Liquid tank for a crop-spraying drone: 10 L of pesticide mix, with room for foam and sloshing. It hangs under the hub and must drain to one central outlet below.

Datum: the plane of the four hangers' feet, which rest on top of the tank; centre on the aircraft's axis. M5 bolts come through the feet at ±66 across and ±127 fore and aft. Legs leave 205 mm to each side. Within 90 mm of the centreline, folded arms leave 160 mm fore and aft in the top 35 mm and 135 below that; further out they leave 110. It may reach 300 mm down.

Two hand-filling openings take screw caps of 67 mm bore with a 6 mm pitch buttress thread, 71.4 mm across its grooves. The outlet's union nut has a 31.1 mm bore and a 4 mm pitch thread, 33.9 mm across its grooves, and seals on a flat gasket 30.5 × 15.5 mm.

Hard landings double the load: about 200 N from the liquid. The caps are vented, so there is no pressure. 300 a year.

A closed hollow body at 300 a year suits rotational moulding, and HDPE resists the chemicals. The wall is 3 mm.

The main body is 400 × 212 mm at the top and tapers like a funnel to a 30 mm threaded sump, so the liquid runs to the outlet. A narrower keel, 160 × 228 mm, adds volume between the folded arms. In all it holds about 14 L to the brim, within 257 mm of height.

The bolts lie beyond the main body, so hollow ledges 26 mm thick run out to 144 mm fore and aft, with ribs beneath. Each bolt sits in a 9 mm slot open at the ledge's end. The slot has its own moulded walls and takes a metal sleeve, so a tight bolt doesn't crush the hollow ledge.

The two 66 mm necks stand 141 mm either side of the centre, clear of the hangers. All threads are on the outside and moulded in.

The model, in build123d:

```python
"""Tank. Origin in the funnel's floor, 257 below the plane of the hangers' feet; x points across, y fore and aft."""

import functools
import math
from build123d import *

TANK_H, TANK_TOP, TANK_WALL, TANK_BLEND = 257, 253, 3, 2
LEDGE_T = 26
TANK_LUMPS = [
    ([(36, 0), (200, 183), (200, TANK_TOP)], [(33, 0), (106, 147), (106, TANK_TOP)], 16),  # funnel
    ([(20, 10), (80, 140), (80, 244)], [(34, 10), (114, 62), (114, 244)], 10),  # keel
    ([(84, TANK_H - LEDGE_T), (84, TANK_H)], [(144, TANK_H - LEDGE_T), (144, TANK_H)], 8),  # ledges
    ([(36, 108), (36, 244)], [(106, 108), (124, 124), (124, 244)], 7)]  # ribs under the ledges
TANK_BOLT_X, TANK_BOLT_Y, TANK_BOLT_HOLE = 66, 127, 9
NECK_X, NECK_Y, NECK_D, NECK_TOP = 141, -30, 66, 284
NECK_PITCH, NECK_TURNS, NECK_BEAD_START = 6, 1.5, 14  # moulded buttress thread, from this far under the rim up
NECK_BEAD = (2.2, 3.2, 10, 35)  # height, width at the root, angles of the loaded flank and of the back
SUMP_D, SUMP_L, SUMP_PITCH, SUMP_TURNS, SUMP_BEAD_START = 30, 15, 4, 2, 2.5
SUMP_BEAD = (1.5, 2.4, 27, 27)
UP = (Align.CENTER, Align.CENTER, Align.MIN)
DOWN = (Align.CENTER, Align.CENTER, Align.MAX)


def corners(x, y, at_y=0):
    return [(sx * x, at_y + sy * y) for sx, sy in ((1, 1), (-1, 1), (-1, -1), (1, -1))]


NECKS = [(s * NECK_X, NECK_Y) for s in (-1, 1)]


def tank_lump(front, side, radius, inset):
    with BuildPart() as part:
        for plane, half, mode in ((Plane.XZ, front, Mode.ADD), (Plane.YZ, side, Mode.INTERSECT)):
            with BuildSketch(plane):
                Polygon(*half, *[(-u, v) for u, v in reversed(half)], align=None)
                if inset:
                    offset(amount=-inset, kind=Kind.INTERSECTION)
            extrude(amount=TANK_H, both=True, mode=mode)
        fillet(part.edges(), radius - inset)
    return part.part


def helical(root, section, pitch, turns):
    """A section (out from the radius root, up) swept in half turns; it starts on +x at z = 0 and climbs to the right."""
    with BuildPart() as half_turn:
        with BuildLine():
            Helix(pitch, pitch / 2, root)
        with BuildSketch(Plane.XZ):
            Polygon(*[(root + r, z) for r, z in section], align=None)
        sweep(is_frenet=True)
    return [Pos(0, 0, k * pitch / 2) * Rot(0, 0, 180 * k) * half_turn.part for k in range(round(2 * turns))]


def thread_bead(root, bead, pitch, turns):
    """A moulded thread on the radius root. Its lower flank, at the first angle, holds a cap down; the sump's nut hangs on the upper one."""
    h, w = bead[:2]
    loaded, back = (math.tan(math.radians(a)) for a in bead[2:])
    return helical(root, [(-0.6, w / 2 + 0.6 * back), (h, w / 2 - h * back), (h, h * loaded - w / 2), (-0.6, -w / 2 - 0.6 * loaded)], pitch, turns)


@functools.cache
def tank_form(inset):
    """The tank's outside, or its room at inset."""
    with BuildPart() as part:
        add(tank_lump(*TANK_LUMPS[0], inset))
        for lump in TANK_LUMPS[1:]:
            add(tank_lump(*lump, inset))
            fillet(part.edges(Select.NEW), TANK_BLEND + inset)
        with Locations(*[(x, y, NECK_TOP) for x, y in NECKS]):
            Cylinder(NECK_D / 2 - inset, NECK_TOP - TANK_TOP + 2 * TANK_WALL, align=DOWN)
        fillet(part.edges(Select.NEW), TANK_BLEND + inset)
        with Locations((0, 0, -SUMP_L)):
            Cylinder(SUMP_D / 2 - inset, SUMP_L + 2 * TANK_WALL, align=UP)
        fillet(part.edges(Select.NEW), TANK_BLEND + inset)
        if not inset:
            with Locations(*[(x, y, NECK_TOP - NECK_BEAD_START) for x, y in NECKS]):
                add(thread_bead(NECK_D / 2, NECK_BEAD, NECK_PITCH, NECK_TURNS))
            with Locations((0, 0, SUMP_BEAD_START - SUMP_L)):
                add(thread_bead(SUMP_D / 2, SUMP_BEAD, SUMP_PITCH, SUMP_TURNS))
        with BuildSketch(Plane.XY.offset(TANK_H)):  # each bolt lies in a slot of the ledge
            with Locations(*corners(TANK_BOLT_X, TANK_BOLT_Y + LEDGE_T / 2)):
                SlotCenterToCenter(LEDGE_T, TANK_BOLT_HOLE + 2 * inset, rotation=90)
        extrude(amount=-LEDGE_T, mode=Mode.SUBTRACT)
    return part.part


with BuildPart() as part:
    add(tank_form(0))
    add(tank_form(TANK_WALL), mode=Mode.SUBTRACT)

result = part.part
```
